Twenty tapered rollers in a truck wheel bearing need a part that spaces them and, before fitting, holds them round the inner ring. Heights are from that ring's back face. The roller axes lie at 9.75° and meet the bearing axis at 224.6 mm; the rollers are 23.5 mm long, 9.6 mm across at the large end, 221 mm from that apex, and 8.6 mm at the small end. The outer raceway is an 11° cone with the same apex. The inner ring is 34 mm wide, with a 71.5 mm rib up to 6.5 mm height and a 60.5 mm rib from 29.7 mm up. The small rib stands 1.1 mm above its raceway and must still catch the rollers when they lie fully out. The rollers float 0.3 mm endwise. The ring enters small rib first, after the rollers. Working load is only the spacing of the rollers, in grease at up to 120 °C; 200,000 are needed a year.

DC01 strip, 1.5 mm thick, stands the heat, draws well and stays soft enough to be closed after the inner ring is in. It is drawn to a conical basket, then pierced, so that the windows keep their shape.

The wall lies at 10.25°, about 1.8 mm outside the roller axes. There, windows 9.0 to 8.1 mm wide are narrower than the rollers and hold them in. The inner edges of the bars slope at 24°, with 0.2 mm of play a side. A roller can thus move out by 0.2 / sin 24° = 0.5 mm in its window. With the bearing axis level, the cage also sinks by 0.5 mm until it hangs on the top rollers, so the bottom ones lie 1.0 mm out. If it then slides 0.4 mm towards the small rib, its slope adds 2 × 0.4 × sin 9.75° = 0.14 mm, as the cage sinks further and its lower wall moves out. That makes 1.1 mm, the rib's whole height, so the rib does not catch them and the cage as drawn misses this need. The windows must be narrower, to leave 0.1 to 0.15 mm of play a side once the cage is closed: at 0.15 mm the bottom rollers lie 2 × 0.15 / sin 24° + 0.14 = 0.9 mm out, and the rib catches them by 0.2 mm.

The wall clears the outer raceway by 1.1 mm at its closest, near the small end. The small ring turns inwards as a flange with a 63.5 mm hole, 1.5 mm clear of the small rib. It sits 1 mm behind the ring's face, because the cage can float by 0.5 mm. The bars keep about 2.5 mm at their narrowest.

The part in CadQuery (millimetres):

```python
"""Cage."""

import cadquery as cq
from math import cos, radians, sin, tan

WIDTH = 34  # of the cone, and of the bearing with its cup seated; no catalogue width
CUP_ANGLE = 11
CONE_ANGLE = 8.5
SLANT = 221  # from the apex to the rollers' large ends
RIB_WIDTH = 6  # the large rib at its root; the cup's raceway then runs 1.2 past the rollers' flanks
PITCH_ANGLE = (CUP_ANGLE + CONE_ANGLE) / 2
ROLLER_ANGLE = (CUP_ANGLE - CONE_ANGLE) / 2
APEX = RIB_WIDTH + SLANT * cos(radians(CONE_ANGLE))
ROLLERS = 20
ROLLER_LENGTH = 23.5
SHEET = 1.5
FLANGE_HOLE = 63.5
FLANGE_BEND = 1.5
SETBACK = 1  # the flange lies behind both rings' faces by more than the cage floats
CAGE_RING = 3.5  # width of the large ring
CAGE_ANGLE = PITCH_ANGLE + 0.5  # the wall lies outside the rollers' axes, so its bars keep them in
WINDOW_ANGLE = 48  # between the two coined flanks, which a roller touches in their middle
COINED = 0.3  # where a flank's slope ends, outside the wall's inner face at the window's middle
WINDOW_CORNER = 0.75
SIDE_PLAY, END_PLAY = 0.2, 0.2  # a side in each window


def ray(angle, along, out=0):
    """The point so far along a line from the apex, and so far outside that line."""
    a = radians(angle)
    return along * sin(a) + out * cos(a), APEX - along * cos(a) + out * sin(a)


def at_height(angle, z, out=0):
    """The point at height z on a line from the apex, or on its parallel so far outside."""
    return (APEX - z) * tan(radians(angle)) + out / cos(radians(angle)), z


CAGE_TOP = WIDTH - SETBACK
CAGE_RIM = ray(CAGE_ANGLE, SLANT + END_PLAY + CAGE_RING)[1]
WINDOW_ENDS = (SLANT + END_PLAY, SLANT - ROLLER_LENGTH - END_PLAY)


def roller_radius(z):
    return (SLANT - z) * tan(radians(ROLLER_ANGLE))


def half_window(along, depth=COINED):
    """Half a window's width, so far from the apex and so far outside the wall's inner face; it is pierced at its narrowest."""
    flank = radians(WINDOW_ANGLE / 2)
    out = along * tan(radians(CAGE_ANGLE - PITCH_ANGLE)) + min(depth, COINED)
    return (roller_radius(SLANT - along) + SIDE_PLAY) / cos(flank) - out * tan(flank)


def window_outline(depth):
    """A window's outline, so far outside the wall's inner face."""
    large, small = WINDOW_ENDS
    points = [
        (along, side * half_window(along, depth))
        for along, side in ((small, -1), (large, -1), (large, 1), (small, 1), (small, -1))
    ]
    outline = cq.Sketch().polygon(points).vertices().fillet(WINDOW_CORNER).reset()
    return outline.moved(cq.Location(cq.Vector(0, 0, depth)))


inner, outer = at_height(CAGE_ANGLE, CAGE_TOP - SHEET), at_height(CAGE_ANGLE, CAGE_TOP, SHEET)
rim = [at_height(CAGE_ANGLE, CAGE_RIM, out) for out in (0, SHEET)]
slope = radians(CAGE_ANGLE)
wall = cq.Plane(
    origin=(0, 0, APEX),
    xDir=(sin(slope), 0, -cos(slope)),
    normal=(cos(slope), 0, sin(slope)),
)

window = (
    cq.Workplane(wall)
    .placeSketch(*[window_outline(depth) for depth in (-SHEET / 2, COINED, 2 * SHEET)])
    .loft(ruled=True)
    .val()
)
windows = (
    cq.Workplane("XY")
    .polarArray(0, 0, 360, ROLLERS)
    .eachpoint(lambda location: window.moved(location))
)

section = (
    cq.Sketch()
    .polygon([*rim, outer, (FLANGE_HOLE / 2, CAGE_TOP), (FLANGE_HOLE / 2, CAGE_TOP - SHEET), inner, rim[0]])
    .vertices(cq.selectors.NearestToPointSelector((*outer, 0)))
    .fillet(FLANGE_BEND + SHEET)
    .reset()
    .vertices(cq.selectors.NearestToPointSelector((*inner, 0)))
    .fillet(FLANGE_BEND)
    .reset()
)
cage = (
    cq.Workplane("XZ")
    .placeSketch(section)
    .revolve(360, (0, 0, 0), (0, 1, 0))
    .cut(windows)
)

result = cage
```
